The floor of a 9.6 kg benchtop laboratory machine, 1,500 a year. Datum: middle of the case's front edge, at the floor's underside.

- Carries two frame uprights, each with two M4 threads in its foot, at x ±74, y 20 and 100.
- Takes four rubber feet on M4 screws from below, at x ±58, y 13 and 295.
- Side panels have their inner faces at x ±88 and M4 clearance holes 10 mm up, at y 52 and 275.
- The rear panel's inner face is at y 324.5, with M4 clearance holes 10 mm up at x ±50.
- A lift screw ends 5 mm up at x 0, y 60; a screwdriver must reach it from below.
- An earth stud of 4 mm stands at x -15, y 280.
- Cooling air enters here, and spilled liquid must run out.
- The press force closes in the frame and does not reach this part.

The part carries weight and ties three panels together, so a folded tray does it: 2 mm DC01, laser-cut, bent and powder-coated, with no tool of its own.

Flanges 18 mm high at both sides and the rear put metal behind the panels' holes. The front stays open. The side flanges end 5 mm short of the rear face, which leaves the corners free to fold.

Sheet of 2 mm is thin for an M4 thread, so the holes for feet, side panels and rear panel are 5.4 mm, for clinch nuts. The uprights bring their own threads and need only 4.5 mm clearance holes.

Sixteen slots of 4 x 50 mm, centred at y 150, serve both air and spills: 16 x 197 = about 3,150 mm² open. A 10 mm hole under the lift screw admits the screwdriver.

The part in CadQuery (millimetres):

```python
"""Base."""

import cadquery as cq

SKIN, SHEET, PLATE = 1, 1.5, 2
GAP = 0.3
CLEARANCE = {2: 2.4, 2.9: 3.4, 3: 3.4, 4: 4.5}
CLINCH = {3: (4.2, 6.3, 1.5), 4: (5.4, 7.9, 2)}  # self-clinching nuts: shank, body, height
WIDTH = 178
DEPTH = 327
FLOOR_Z = 15
FLANGE = 18
SIDE_SCREW_END, LOW_SCREW_Z = 52, 25
FOOT_X = 58
FOOT_YS = (13, 295)
GRILLE_W = 4
FLOOR_VENT_Y = 150
FLOOR_VENT_L = 50
FLOOR_VENTS = 16
CRANK_D = 10
REAR_Y = DEPTH - SKIN - SHEET
AXIS_Y = 60
FRAME_X = 85
TIE_Y = 40
FLANGE_HOLE = 11
BASE_STUD = (-15, 280)
STUD_D = 4
SIDES = (-1, 1)
FOUR = [(s, t) for s in SIDES for t in SIDES]

RELIEF = 2 * PLATE + 1  # a flange ends this far short of the next one's outer face

half = WIDTH / 2 - SKIN
screw_z = LOW_SCREW_Z - FLOOR_Z

# floor with the two side flanges
channel = (
    cq.Workplane("XY", origin=(0, GAP, 0))
    .box(2 * half, REAR_Y - RELIEF - GAP, FLANGE, centered=(True, False, False))
    .edges("|Y and <Z")
    .fillet(2 * PLATE)
)
channel_inside = (
    cq.Workplane("XY", origin=(0, 0, PLATE))
    .box(2 * (half - PLATE), DEPTH, FLANGE, centered=(True, False, False))
    .edges("|Y and <Z")
    .fillet(PLATE)
)

# floor with the rear flange
rear = (
    cq.Workplane("XY", origin=(0, GAP, 0))
    .box(2 * (half - RELIEF), REAR_Y - GAP, FLANGE, centered=(True, False, False))
    .edges("|X and >Y and <Z")
    .fillet(2 * PLATE)
)
rear_inside = (
    cq.Workplane("XY", origin=(0, 0, PLATE))
    .box(WIDTH, REAR_Y - PLATE, FLANGE, centered=(True, False, False))
    .edges("|X and >Y and <Z")
    .fillet(PLATE)
)

base = channel.cut(channel_inside).union(rear.cut(rear_inside))

# holes in the floor
base = (
    base.copyWorkplane(cq.Workplane("XY"))
    .pushPoints([(s * (FRAME_X - FLANGE_HOLE), AXIS_Y + t * TIE_Y) for s, t in FOUR])
    .circle(CLEARANCE[4] / 2)
    .cutBlind(PLATE)
    .pushPoints([(s * FOOT_X, y) for s in SIDES for y in FOOT_YS])
    .circle(CLINCH[4][0] / 2)
    .cutBlind(PLATE)
    .pushPoints([BASE_STUD])
    .circle(STUD_D / 2)
    .cutBlind(PLATE)
    .pushPoints([(0, AXIS_Y)])  # a screwdriver winds the lift down through here if the power fails
    .circle(CRANK_D / 2)
    .cutBlind(PLATE)
    .center(0, FLOOR_VENT_Y)
    .rarray(2 * GRILLE_W, 1, FLOOR_VENTS, 1)  # air comes in and spills run out
    .slot2D(FLOOR_VENT_L, GRILLE_W, 90)
    .cutBlind(PLATE)
)

# clinch nut holes in the flanges
side_holes = (
    cq.Workplane("YZ", origin=(-WIDTH / 2, 0, 0))
    .pushPoints([(y, screw_z) for y in (SIDE_SCREW_END, DEPTH - SIDE_SCREW_END)])
    .circle(CLINCH[4][0] / 2)
    .extrude(WIDTH)
)
rear_holes = (
    cq.Workplane("XZ", origin=(0, REAR_Y, 0))
    .pushPoints([(s * 50, screw_z) for s in SIDES])
    .circle(CLINCH[4][0] / 2)
    .extrude(PLATE)
)

result = base.cut(side_holes).cut(rear_holes)
```
